Three small motors in a toy each need a gear on their 2 mm shaft, the last 3.2 mm of which is flatted to 1.5 mm; that makes 150,000 gears a year. Each drives an involute wheel of 28 teeth, module 0.5 and 20° pressure angle, 1.8 mm wide and shifted inward by 0.35 module, on 9 mm centres, at 9,000 rpm with 0.6 mN m and up to 2.8 mN m when stalled. The gears run in grease in closed cases, and once assembled there is no room for one to slide off its shaft.

Centres of 9 mm with a 28-tooth wheel leave 8 teeth. So few teeth would be thin at the root, so they are shifted outward by the 0.35 module that the wheel gives up. This also leaves 0.54 mm of wall between root and bore. The tip is trimmed to a radius of 2.6 mm; at full height, 2.68 mm, the teeth would end almost in a point.

Acetal slides well and moulds to finished teeth. Stalled, a tooth carries only 2.8 / 2 = 1.4 N.

The bore has the shaft's flat, which carries the torque, so the 0.02 mm press only has to centre the gear. It is 3.2 mm long, as the flat is, and covers the wheel's 1.8 mm. Both ends of the bore are chamfered 0.15 mm for pressing on. The gate lies on an end face, away from the flanks.

CAD program (FreeCAD, mm):

```python
"""Pinion."""

import math
import FreeCAD as App
import Part
from FreeCAD import Vector

MODULE, PRESSURE_ANGLE, SHIFT, TOOTH_THINNING = 0.5, 20, 0.35, 0.04
PINION_TEETH = 8
PINION_TIP_R = 2.6
PINION_W = 3.2
SHAFT_D = 2
GRIP = 0.02  # this only centres the gear: the flat carries the torque
SHAFT_FLAT = 0.5
Z = Vector(0, 0, 1)


def teeth(count, z):
    """The section of an involute spur gear, with a tooth on +x. Pinions are shifted out and wheels in by the same amount."""
    alpha, shift = math.radians(PRESSURE_ANGLE), SHIFT if count == PINION_TEETH else -SHIFT
    pitch = MODULE * count / 2
    base, root = pitch * math.cos(alpha), pitch - MODULE * (1.25 - shift)
    tip, start = PINION_TIP_R if count == PINION_TEETH else pitch + MODULE * (1 + shift), max(base, root)
    half = (MODULE * (math.pi / 2 + 2 * shift * math.tan(alpha)) - TOOTH_THINNING) / (2 * pitch) + math.tan(alpha) - alpha

    def flank(r, tooth, side):
        roll = math.acos(min(base / r, 1))
        a = 2 * math.pi * tooth / count + side * (half - math.tan(roll) + roll)
        return Vector(r * math.cos(a), r * math.sin(a), z)

    edges = []
    middle = 0.55 * start + 0.45 * tip
    for k in range(count):
        if root < base:
            edges.append(Part.makeLine(flank(root, k, -1), flank(base, k, -1)))
        edges.append(Part.Arc(flank(start, k, -1), flank(middle, k, -1), flank(tip, k, -1)).toShape())
        edges.append(Part.makeLine(flank(tip, k, -1), flank(tip, k, 1)))
        edges.append(Part.Arc(flank(tip, k, 1), flank(middle, k, 1), flank(start, k, 1)).toShape())
        if root < base:
            edges.append(Part.makeLine(flank(base, k, 1), flank(root, k, 1)))
        edges.append(Part.makeLine(flank(root, k, 1), flank(root, k + 1, -1)))
    return Part.Face(Part.Wire(edges))


part = teeth(PINION_TEETH, 0).extrude(Z * PINION_W)

# the motor's flat drives it, and it has no room to come off
bore_r = (SHAFT_D - GRIP) / 2
flat_y = math.sqrt(bore_r**2 - SHAFT_FLAT**2)
top, bottom = Vector(SHAFT_FLAT, flat_y, 0), Vector(SHAFT_FLAT, -flat_y, 0)
bore = Part.Wire([Part.Arc(top, Vector(-bore_r, 0, 0), bottom).toShape(), Part.makeLine(bottom, top)])
part = part.cut(Part.Face(bore).extrude(Z * PINION_W))

ends = [
    e for e in part.Edges
    if e.BoundBox.ZLength < 0.01 and all(math.hypot(v.X, v.Y) < SHAFT_D / 2 for v in e.Vertexes)
]
part = part.makeChamfer(0.15, ends)

result = part
Part.show(result)
```
